A submarine's bow planes sit on one 4 mm steel stalk that crosses above the pressure tube. Design the forward half of its bearing; a second jaw closes on it from aft. It also anchors two tie rods.

Datum: tube axis and the jaws' meeting plane. The stalk lies in that plane, 69 mm up. A 12 mm long rubber sleeve, 6 mm outside, sits on it 16 mm to port and must be squeezed to hold the setting. A 2 mm pin crosses it 14 mm to starboard, reaches 5 mm forward, and must stop at 20° each way.

The tube, 130 mm outside, has a groove, 128 mm in diameter, from 4.2 mm ahead of the plane to 0.2 aft. The rods, 49 up and 49 to each side, have 7 mm shoulders in the plane and M4 studs forward; posts meet them 7 mm ahead.

A plane takes 30 N down, 140 mm out. Rods pull 85 N each. Flooded shell: 77.5 mm radius, but 81 up within 39 of centre. 3,000 a year.

The piece must hold the stalk level and lock the rods to the tube. I mould it in ABS as a 4 mm plate that lies in the groove, with a 64.1 mm inner radius. The mould parts at the face where the jaws meet.

That face has half of a 4.2 mm bore for the stalk, 64 mm wide. With 30 N at 140 mm, its near end takes 30 × 172/64 = 81 N and the far end 51 N.

The sleeve's pocket makes up 5.7 mm with the other jaw. That squeezes the 1 mm rubber wall by 15%, enough friction for a hand-set plane.

The stop is a window that widens by 20° to each side, so the pin lands flat on it and not on an edge. Raised pads, 1 mm high, back up pocket and window.

Three M3 screws draw the jaws together, one above the stalk and two below. At the rods, 8 mm eyes, 7 mm long, are clamped between shoulder and post.

The model, in build123d:

```python
"""Stalk saddle."""

import math
from build123d import *

def tan(degrees):
    return math.tan(math.radians(degrees))


DRAFT = 1
PLAY = 0.2  # on the diameters of the bores for stalk and groove
STOCK_D = 4
BOW_X = 169
BOW_Z = 69
BOW_RANGE = 20
TUBE_X0 = 127
TIE_AT = 49
POST_L = 35
TIE_RODS = [(y, z) for z in (TIE_AT, -TIE_AT) for y in (-TIE_AT, TIE_AT)]
KEY_D = 128  # the saddle lies in this groove round the tube, and locks it to the tie rods
STOP_Y = 14
STOP_D = 2
CLAMP_T, CLAMP_HALF, CLAMP_SCREWS = 4, 32, [(-27, 63.5), (0, 75.5), (27, 63.5)]
LINER_Y = -16
LINER_L = 12
LINER_SEAT_D = 5.7


def peg(at, way, d, length, draft=0):
    """A round boss or core pin that narrows along its way by the draft."""
    plane = Plane(origin=at, z_dir=way)
    return Solid.make_cone(d / 2, d / 2 - length * tan(draft), length, plane) if draft else Solid.make_cylinder(d / 2, length, plane)


def prism(plane, points, depth, draft=0, corner=0):
    """An outline, extruded with draft."""
    with BuildPart() as body:
        with BuildSketch(plane) as outline:
            with BuildLine():
                Polyline(*points, close=True)
            make_face()
            if corner:
                fillet(outline.vertices(), corner)
        extrude(amount=depth, dir=plane.z_dir, taper=draft)
    return body.part


def both_sides(points):
    """A half outline with its mirror image."""
    return [*points, *[(-u, v) for u, v in reversed(points)]]


AFT = (1, 0, 0)
AHEAD = (-1, 0, 0)
STARBOARD = (0, 1, 0)
PORT = (0, -1, 0)


def stalk_seat():
    """The stalk's bearing, with the pocket for its rubber liner."""
    return peg((0, -60, BOW_Z), STARBOARD, STOCK_D + PLAY, 120) + peg((0, LINER_Y - LINER_L / 2 - 1, BOW_Z), STARBOARD, LINER_SEAT_D, LINER_L + 2)


def clamp_jaw(outline, way, bore):
    """A plate with half of the stalk's seat; the two jaws are screwed face to face."""
    root = STOP_D / 2 / math.cos(math.radians(BOW_RANGE))
    window = [(way * x, side * (root + x * tan(BOW_RANGE))) for x, side in ((0, -1), (CLAMP_T + 1, -1), (CLAMP_T + 1, 1), (0, 1))]
    with BuildPart() as jaw:
        add(prism(Plane((0, 0, 0), (0, way, 0), (way, 0, 0)), both_sides([*outline, (CLAMP_HALF, 74), (8, 80)]), CLAMP_T, DRAFT))
        for y, half, high in ((LINER_Y, LINER_L / 2 + 1, 3.5), (STOP_Y, 3, 4.5)):  # pads behind the liner's pocket and round the stop's window
            add(prism(Plane((way * CLAMP_T, y, BOW_Z), (0, way, 0), (way, 0, 0)), both_sides([(half, -high), (half, high)]), 1, 30))
        add(peg((0, 0, 0), (way, 0, 0), bore, 6, -DRAFT), mode=Mode.SUBTRACT)
        add(stalk_seat(), mode=Mode.SUBTRACT)
        add(prism(Plane((0, STOP_Y + 1.2, BOW_Z), AFT, PORT), window, 2.4), mode=Mode.SUBTRACT)  # the stop pin lands flat in this window
        for y, z in CLAMP_SCREWS:
            add(peg((0, y, z), (way, 0, 0), 3.3, 5, -DRAFT), mode=Mode.SUBTRACT)
    return jaw.part


EYE_L = BOW_X - TUBE_X0 - POST_L  # clamped between a tie rod's shoulder and its post
EYE_LINE = [(44, 38), (53, 42), (57, 50), (50, 57)]


def rod_eyes(d, draft):
    return [peg((0, y, z), AHEAD, d, EYE_L, draft) for y, z in TIE_RODS[:2]]


with BuildPart() as saddle:
    add(clamp_jaw([*EYE_LINE, (41, 63.5), (CLAMP_HALF, 63.5)], -1, KEY_D + PLAY))
    add(rod_eyes(8, DRAFT))
    add(rod_eyes(4.2, -DRAFT), mode=Mode.SUBTRACT)

result = saddle.part
```
